Each of the 18 stations on a turning tool plate needs a sign that an operator can read while looking down from beside the machine.
- Number: up to two digits, 12 mm high, facing outward from the plate's axis.
- Fixing point: one M4 thread, 9 mm deep, in the plate's flat top, 167 mm from the axis. The screw is 10 mm long, with a washer 9 mm across and 0.8 mm thick.
- Room: 30 mm above the plate's top. Steel must stay 30 mm clear of the circle of 210 mm radius, where an inductive sensor works.
- It must survive knocks from a hand or an air gun.
- Indoor air with wood dust.
- 900 a year.

A sign that takes knocks and hangs on one screw can be a plain steel angle. It is laser cut from 2 mm S355, bent once, tumbled, zinc plated against rust and last laser marked with its number.

The upright is 15 mm wide and 26 mm high. Above the bend it has 21 mm of flat face, enough for 12 mm digits. A blank face would tell the operator nothing, so each flag bears its own station's number, 1 to 18, on the side facing the screw. The digits are 12 mm high, at most 6 mm wide and 1 mm apart, so two of them take 13 mm of the width. The year's 900 flags are 50 of each number. The foot is 20 mm long and ends 8 mm outward of the screw, which keeps it 35 mm from the sensor's circle.

The inside bend radius is 3 mm, one and a half thicknesses. The 4.5 mm hole lies 12 mm from the upright's back, so the washer sits flat, 2.5 mm clear of the bend. With flag and washer under its head, the screw reaches 7.2 mm into the thread and does not bottom. One screw does not stop the flag from turning, so it is squared up by hand when tightened.

The part in FreeCAD (millimetres):

```python
"""Number flag. The origin is the screw's axis at the plate's top, 167 mm from the plate's axis; X points outward."""

import math

import FreeCAD as App
import Part
from FreeCAD import Vector

FLAG_W, FLAG_FOOT, FLAG_H, FLAG_T, FLAG_BEND = 15, 20, 26, 2, 3
FLAG_HOLE = 4.5
FLAG_TOE = 8

back = FLAG_TOE - FLAG_FOOT
side = -FLAG_W / 2
outer = FLAG_BEND + FLAG_T

# Both bend radii share one centre
bend = Vector(back + outer, side, outer)
diagonal = Vector(-math.sqrt(0.5), 0, -math.sqrt(0.5))

foot_bottom = Vector(bend.x, side, 0)
toe_bottom = Vector(FLAG_TOE, side, 0)
toe_top = Vector(FLAG_TOE, side, FLAG_T)
foot_top = Vector(bend.x, side, FLAG_T)
front_low = Vector(back + FLAG_T, side, bend.z)  # the front bears the station's number, laser marked after plating
front_high = Vector(back + FLAG_T, side, FLAG_H)
back_high = Vector(back, side, FLAG_H)
back_low = Vector(back, side, bend.z)

section = Part.Wire([
    Part.LineSegment(foot_bottom, toe_bottom).toShape(),
    Part.LineSegment(toe_bottom, toe_top).toShape(),
    Part.LineSegment(toe_top, foot_top).toShape(),
    Part.Arc(foot_top, bend + diagonal * FLAG_BEND, front_low).toShape(),
    Part.LineSegment(front_low, front_high).toShape(),
    Part.LineSegment(front_high, back_high).toShape(),
    Part.LineSegment(back_high, back_low).toShape(),
    Part.Arc(back_low, bend + diagonal * outer, foot_bottom).toShape(),
])
flag = Part.Face(section).extrude(Vector(0, FLAG_W, 0))
flag = flag.cut(Part.makeCylinder(FLAG_HOLE / 2, FLAG_T + 2, Vector(0, 0, -1)))

result = flag
Part.show(result)
```
